A fork carriage climbs the mast on four rollers, two on each side. Your part is the upright side plate that joins one pair of rollers to the fork plate.

Datum is the lower roller's axis.
- Upper roller axis: 500 mm above. Both roller stubs have 20 mm spigots.
- Fork plate: front face 172 mm behind, from 47 mm below to 390 mm above.
- A 25 mm cross plate for the lift chains joins the inner side, 60 to 85 mm up.
- End stop on the mast: 41 to 60 mm ahead of the roller line. Your plate must meet it with an edge 42 mm above the upper axis, and clear it everywhere lower down.
- The outer side lies 216 mm from the mast's centreline; the rail's flanges begin at 219.

Half the load, 7.85 kN, hangs 788 mm behind the roller line. Indoor use. Two per truck, 400 a year.

The hanging load makes 6.2 kNm, which the rollers take as a pair of 12.4 kN forces, 500 mm apart. Nearly all of it lies in the plate's own plane, so a flat plate is the right shape: 15.88 mm S355, laser-cut and welded to the fork plate over 417 mm.

The front edge stays 38 mm ahead of the roller axes, 3 mm behind the end stop. Only at the top does a nose reach 56 mm forward and meet the stop, over 12 mm behind its rounded corner. At the top the rear edge slopes toward the upper roller.

A window of 112 × 170 mm takes out 2.2 kg. Beside it a 60 mm bar remains at the rear. If that bar alone took the 12.4 kN of shear, it would bend with 111 MPa and pull with 22 more, so the window is affordable. Its corners have a 40 mm radius against cracks. The 20 mm holes locate the stubs, which are then welded on.

The part in build123d (millimetres):

```python
"""Carriage cheek, drawn flat: x runs back toward the fork plate, y runs up, and the lower roller's axis is at (632, 155)."""

import math
from build123d import *

T16 = 15.88
HEEL_X = 820
RAIL_X = 632
RAIL_DEPTH = 120
RAIL_FRONT = RAIL_X - RAIL_DEPTH / 2
CARRIAGE_ROLLER_Z = (155, 655)
CHEEK_RIM = 42
STUB_SPIGOT = 20
FACE_X = HEEL_X - T16
FACE_Z = (108, 545)
CUT = Mode.SUBTRACT


def rounded(corners):
    """A polygon's face; a corner given as (x, y, r) has that radius."""
    points, ends = [Vector(*c[:2]) for c in corners], []
    for k, (corner, p) in enumerate(zip(corners, points)):
        r = corner[2] if len(corner) > 2 else 0
        a, b = (points[k - 1] - p).normalized(), (points[(k + 1) % len(points)] - p).normalized()
        half = math.radians(a.get_angle(b)) / 2
        ends.append((p + a * (r / math.tan(half)), p + (a + b).normalized() * (r / math.sin(half) - r), p + b * (r / math.tan(half))) if r else (p, None, p))
    edges = []
    for (start, middle, end), following in zip(ends, ends[1:] + ends[:1]):
        if middle is not None:
            edges.append(Edge.make_three_point_arc(start, middle, end))
        if (following[0] - end).length > 1e-6:
            edges.append(Edge.make_line(end, following[0]))
    face = Face(Wire(edges))
    return face if face.normal_at().Z > 0 else -face


def outline(*corners, mode=Mode.ADD):
    add(rounded(corners), mode=mode)


def oblong(x0, x1, y0, y1, r=0, mode=Mode.ADD):
    outline((x0, y0, r), (x1, y0, r), (x1, y1, r), (x0, y1, r), mode=mode)


def holes(points, diameter):
    with Locations(*points):
        Circle(diameter / 2, mode=CUT)


low, high = CARRIAGE_ROLLER_Z[0] - CHEEK_RIM, CARRIAGE_ROLLER_Z[1] + CHEEK_RIM
front, nose = RAIL_X - 38, RAIL_FRONT + 4
with BuildPart() as cheek:  # its nose meets the stop block at the top of the inner mast
    with BuildSketch():
        outline((front, low, 25), (FACE_X, low), (FACE_X, FACE_Z[1] - 15), (RAIL_X + 45, high, 40), (nose, high, 3), (nose, high - 35, 10), (front, high - 70, 30))
        holes([(RAIL_X, z) for z in CARRIAGE_ROLLER_Z], STUB_SPIGOT)
        oblong(RAIL_X, FACE_X - 60, 300, 470, 40, CUT)
    extrude(amount=T16)

result = cheek.part
```
